When a robot vacuum backs into its dock, the dock sucks the bin empty through a port in the bin's underside. A seal on the dock closes the gap.

- It mounts in a hole of 54 x 30 mm with 3 mm corners, in a plastic plate 1.7 to 2 mm thick. The flat land round the hole is 3.4 mm wide at its narrowest.
- The bin's flat underside stops 4.7 mm above the plate's underside. It arrives sideways, sliding over the seal.
- The bin's port is a recess of 48 x 24 mm, its centre 3 mm from the hole's centre toward the robot.
- A flap 46 mm wide swings down through the hole, so at least 48 mm of width must stay clear.
- Suction reaches 12 kPa. The robot is light, so the seal mustn't lift it.
- It should fit and come out without tools or adhesive.
- 60,000 a year.

A foam ring would be torn by a bin that slides in sideways, and would push up on a light robot. A thin lip bends out of the way, so I press the seal in silicone with a flared lip.

The lip rises from a flange of 60 x 36 mm and leans outward by 38 degrees to 64 x 39 mm, outside the bin's recess all round. It is about 0.7 mm thick. Except toward the robot, its free edge stands 0.6 mm above the bin's underside, so the bin bends it down by that much, with an estimated 1 N. Once suction starts, the air outside presses the leaning lip against the bin.

On the side facing the robot a lip of that height would fail. There it leans toward the arriving bin, whose square rear edge would catch it 0.6 mm below its tip and fold it inward, and the suction would then push it off the bin. So the free edge on that side and round its corners is 1.1 mm lower, 0.5 mm below the bin's underside, and rises to its full height over 15 mm along each flank, where the bin slides up the slope. That leaves a slot of some 37 mm², 6% of the 42 x 14 mm opening in the bin's recess.

Below the flange a neck of 54.4 x 30.4 mm fills the hole. A bead reaches 0.9 mm beyond the hole's edge under the plate and tapers downward, so the seal buttons in by hand. The passage is at least 50.6 x 26.6 mm, which clears the flap.

CAD program (build123d, mm):

```python
"""Port seal. Buttoned into the plate's hole by a bead. The bin bends its thin flared lip down by 0.6 with some 1 N, and the suction then presses it on; on the robot's side the lip stays below the bin, whose edge would fold it inward.
The hole's centre is at x = 0, y = -55, the plate's underside at z = 15.3 and the bin's at z = 20. The robot is toward -y."""

import math
from build123d import *

WALL = 2
DRAFT = 0.6
BLEND = WALL / 2
SKIRT_Z = 20
PORT_Y = 142
DOCK_Y = 200
DOCK_PORT, DOCK_PORT_Y, HUMP_Z, DUCT_ROOF = (54, 30), PORT_Y + 3 - DOCK_Y, 17.6, 15.3  # the hole's size and its centre, the plate's top at its highest (at the hole it is 0.3 to 0.6 lower), and its underside
PORT_BEAD_Z = DUCT_ROOF - 1.6
PORT_LIP = (SKIRT_Z - 2, SKIRT_Z + 0.6, 38)  # root, free edge and flare of the port seal's lip
PORT_LIP_RISE = (SKIRT_Z - 0.5, DOCK_PORT_Y - 13, 15)  # the free edge on the robot's side, the y from which it rises, and the length of the rise


def sin(a): return math.sin(math.radians(a))


def tan(a): return math.tan(math.radians(a))


def outline(points):
    """A closed sketch through (x, y) or (x, y, corner radius)."""
    corners = []
    for before, here, after in zip(points[-1:] + points[:-1], points, points[1:] + points[:1]):
        p = Vector(*here[:2])
        if len(here) < 3 or not here[2]:
            corners.append([p])
            continue
        u, v = (Vector(*before[:2]) - p).normalized(), (Vector(*after[:2]) - p).normalized()
        half = u.get_angle(v) / 2
        reach = here[2] / tan(half)
        corners.append([p + u * reach, p + (u + v).normalized() * (here[2] / sin(half) - here[2]), p + v * reach])
    edges = []
    for a, b in zip(corners, corners[1:] + corners[:1]):
        if len(a) == 3:
            edges.append(Edge.make_three_point_arc(*a))
        if (b[0] - a[-1]).length > 1e-6:
            edges.append(Edge.make_line(a[-1], b[0]))
    face = Face(Wire(edges))
    return Sketch([face if face.normal_at().Z > 0 else -face])


def rect(x0, x1, y0, y1, r=0):
    return outline([(x0, y0, r), (x1, y0, r), (x1, y1, r), (x0, y1, r)])


def oblong(x, y, w, h, r=0):
    return rect(x - w / 2, x + w / 2, y - h / 2, y + h / 2, r)


def drawn(sketches, start, end, draft=DRAFT, plane=Plane.XY):
    """The sketches, true at start, extruded to end and narrowing by the draft on the way."""
    solids = []
    for sketch in sketches if isinstance(sketches, list) else [sketches]:
        for face in sketch.faces():
            body = Solid.extrude(face.moved(Location((0, 0, start))), (0, 0, end - start))
            if draft:
                walls = [f for f in body.faces() if abs(f.normal_at().Z) < 0.5]
                body = body.draft(walls, Plane((0, 0, start), z_dir=(0, 0, end - start)), draft)
            solids.append(body.moved(plane.location))
    return solids[0] if len(solids) == 1 else Part(solids)


def edges_at(shape, level):
    return [e for e in shape.edges() if all(abs((e @ t).Z - level) < 1e-4 for t in (0, 0.5, 1))]


def eased(body, level, r=BLEND):
    """The body with the edges of its end at that level rounded."""
    return Part([s.fillet(r, edges_at(s, level)) for s in body.solids()])


def rooted(body, level, r=BLEND):
    """What stands on a floor at that level, or hangs from a roof, with a round foot and a sliver of that floor."""
    solids = []
    for solid in body.solids():
        way = math.copysign(1, solid.center().Z - level)
        wall = solid.split(Plane((0, 0, level), z_dir=(0, 0, way)))
        root = wall.faces().sort_by(Axis.Z)[0 if way > 0 else -1]
        rim = root.outer_wire().offset_2d(1.2 * r)
        joined = wall.fuse(Solid.extrude(Face(rim), (0, 0, -way * r / 2))).solids()[0]
        solids.append(joined.fillet(r, [e for e in edges_at(joined, level) if rim.distance_to(e @ 0.5) > r]))
    return Part(solids)


def pad(*extrusion, blend=None, r=BLEND, **how):
    """blend: the level of the floor or roof that it is blended into."""
    body = drawn(*extrusion, **how)
    add((body if blend is None else rooted(body, blend, r)).solids())


def pocket(*extrusion, blend=None, r=BLEND, **how):
    """blend: the level of its blind end, where the corners are round."""
    body = drawn(*extrusion, **how)
    cut(body if blend is None else eased(body, blend, r))


def cut(*tools):
    add([s for tool in tools for s in tool.solids()], mode=Mode.SUBTRACT)


def port_plan(w):
    """The outline of the plate's hole, grown by w."""
    return oblong(0, DOCK_PORT_Y, DOCK_PORT[0] + 2 * w, DOCK_PORT[1] + 2 * w, 3 + w)


root, edge, flare = PORT_LIP
with BuildPart() as seal:
    pad(port_plan(3), HUMP_Z - 0.6, root, 0)
    pad(port_plan(0.2), DUCT_ROOF, root, 0)
    pad(port_plan(0.9), DUCT_ROOF, PORT_BEAD_Z, 35)
    pad(port_plan(3), root, edge, -flare)
    pocket(port_plan(-1.7), PORT_BEAD_Z - 0.1, root, -4)
    pocket(port_plan(2.1), root, edge + 1, -flare)
    # the lip is lower on the robot's side, and slopes up along the flanks; the cutter runs on past the full height
    low, start, run = PORT_LIP_RISE
    pocket(outline([(start - 20, low), (start, low), (start + 2 * run, 2 * edge - low), (start - 20, 2 * edge - low)]), -40, 40, 0, Plane.YZ)

result = seal.part
```
